Design the floor of a dispensing robot's base, which carries its electrics and comes out rearward for service while the machine stands on the bench. We need 600 a year. Datum: x from the middle, y from the front, z from the bench.
- Hangs under two sills: undersides z 20, M4 threads at x ±263, y 85, 220, 350, 485.
- Room: y 19 to 548. It leaves between rear feet of 40 diameter at x ±293, and under motors that reach down to z 50. The rear wall, which reaches down to z 20, is unscrewed first.
- Carries 2 kg, up to 34 high. M4 fixings: supply 150 x 50 about (-115, 185); drivers 110 apart about x -190, -65, 60, 185, y 345; filter 60 about (-190, 80); relay 46 about (40, 150); terminals 76 about (40, 225). M3: board 150 x 90 about (170, 185).
- An earth point, and an air inlet for a fan in the rear wall.

The tray has to pass feet whose inner edges are 546 apart, so it is 540 wide, 3 mm clear each side. Its top lies at z 20. A 34 mm driver reaches z 54 in place; let down 13 mm, it reaches 41 and passes under the motors at 50.

It is laser-cut 2 mm DC01, powder coated. The front and rear edges are bent up into lips 16 high. One lip alone (2 x 16³ / 12 = 683 mm⁴) is stiffer than the whole flat sheet (527 x 2³ / 12 = 351 mm⁴). Each lip is 400 long and ends in reliefs.

Drivers, filter, relay and terminals screw into pressed M4 nuts and the board stands on pressed M3 standoffs, so none of these needs a tool underneath. Of the units, only the supply is screwed on from below. Twelve slots of 4 x 40 near the front let air in, which then crosses the electrics to the rear fan. The earth point and the holes of the pressed nuts and standoffs stay free of powder.

The model, in CadQuery:

```python
"""Floor tray."""

import cadquery as cq

CLEARANCE = {3: 3.4, 4: 4.5, 5: 5.5, 6: 6.6, 8: 9}
CLINCH = {3: (4.2, 6.3, 1.5), 4: (5.4, 7.9, 2)}  # self-clinching nuts and standoffs: hole, body, height
BASE_Z = 20
TRAY_T, TRAY_BEND, TRAY_LIP, TRAY_LIP_L = 2, 2, 16, 400
TRAY_W = 540
TRAY_FRONT = 20
TRAY_REAR = 547
TRAY_LOW, TRAY_Z = BASE_Z - TRAY_T, BASE_Z
TRAY_SCREWS = [(x, y) for x in (-263, 263) for y in (85, 220, 350, 485)]
SUPPLY_AT = (-115, 185)
SUPPLY_HOLES = (150, 50)
DRIVER_X = (-190, -65, 60, 185)
DRIVER_Y = 345
DRIVER_HOLES = 110
FILTER_AT, FILTER_HOLES = (-190, 80), 60
RELAY_AT, RELAY_HOLES = (40, 150), 46
TERMINALS_AT = (40, 225)
TERMINAL_HOLES = 76
EARTH_AT = (-235, 470)
BOARD_AT = (170, 185)
BOARD_HOLES = (150, 90)
TRAY_VENTS = (0, 65), (40, 4), 14, 12  # middle, slot, pitch, count
SIDES = -1, 1


def grid(width, depth, x=0, y=0):
    return [(x + a * width / 2, y + b * depth / 2) for a in SIDES for b in SIDES]


def lip(y, way):
    """A bent lip: its outer face at y, its foot running this way into the tray."""
    root = TRAY_T + TRAY_BEND
    return (
        cq.Workplane("YZ")
        .moveTo(y + way * 2 * root, TRAY_LOW)
        .lineTo(y + way * root, TRAY_LOW)
        .tangentArcPoint((y, TRAY_LOW + root), relative=False)
        .lineTo(y, TRAY_LOW + TRAY_LIP)
        .lineTo(y + way * TRAY_T, TRAY_LOW + TRAY_LIP)
        .lineTo(y + way * TRAY_T, TRAY_LOW + root)
        .tangentArcPoint((y + way * root, TRAY_Z), relative=False)
        .lineTo(y + way * 2 * root, TRAY_Z)
        .close()
        .extrude(TRAY_LIP_L / 2, both=True)
    )


DRIVER_SCREWS = [(x + side * DRIVER_HOLES / 2, DRIVER_Y) for x in DRIVER_X for side in SIDES]
UNIT_SCREWS = [(x + side * pitch / 2, y) for (x, y), pitch in ((FILTER_AT, FILTER_HOLES), (RELAY_AT, RELAY_HOLES), (TERMINALS_AT, TERMINAL_HOLES)) for side in SIDES]

middle, slot, pitch, count = TRAY_VENTS
root = TRAY_T + TRAY_BEND

tray = (
    cq.Workplane("XY", origin=(0, 0, TRAY_LOW))
    .moveTo(0, (TRAY_FRONT + TRAY_REAR) / 2)
    .rect(TRAY_W, TRAY_REAR - TRAY_FRONT)
    .extrude(TRAY_T)
    .edges("|Z")
    .fillet(3)
    # the lips start here, with a relief at each end
    .pushPoints([(0, TRAY_FRONT), (0, TRAY_REAR)])
    .rect(TRAY_LIP_L + 2 * TRAY_T, 2 * (root + TRAY_T))
    .cutBlind(TRAY_T)
    .center(*middle)
    .rarray(pitch, 1, count, 1)
    .slot2D(*slot, 90)
    .cutBlind(TRAY_T)
)

tray = tray.union(lip(TRAY_FRONT, 1)).union(lip(TRAY_REAR, -1))

tray = (
    tray.copyWorkplane(cq.Workplane("XY", origin=(0, 0, TRAY_Z)))
    .pushPoints(TRAY_SCREWS + grid(*SUPPLY_HOLES, *SUPPLY_AT) + [EARTH_AT])
    .hole(CLEARANCE[4], TRAY_T)
    .pushPoints(DRIVER_SCREWS + UNIT_SCREWS)
    .hole(CLINCH[4][0], TRAY_T)
    .pushPoints(grid(*BOARD_HOLES, *BOARD_AT))
    .hole(CLINCH[3][0], TRAY_T)
)

result = tray
```
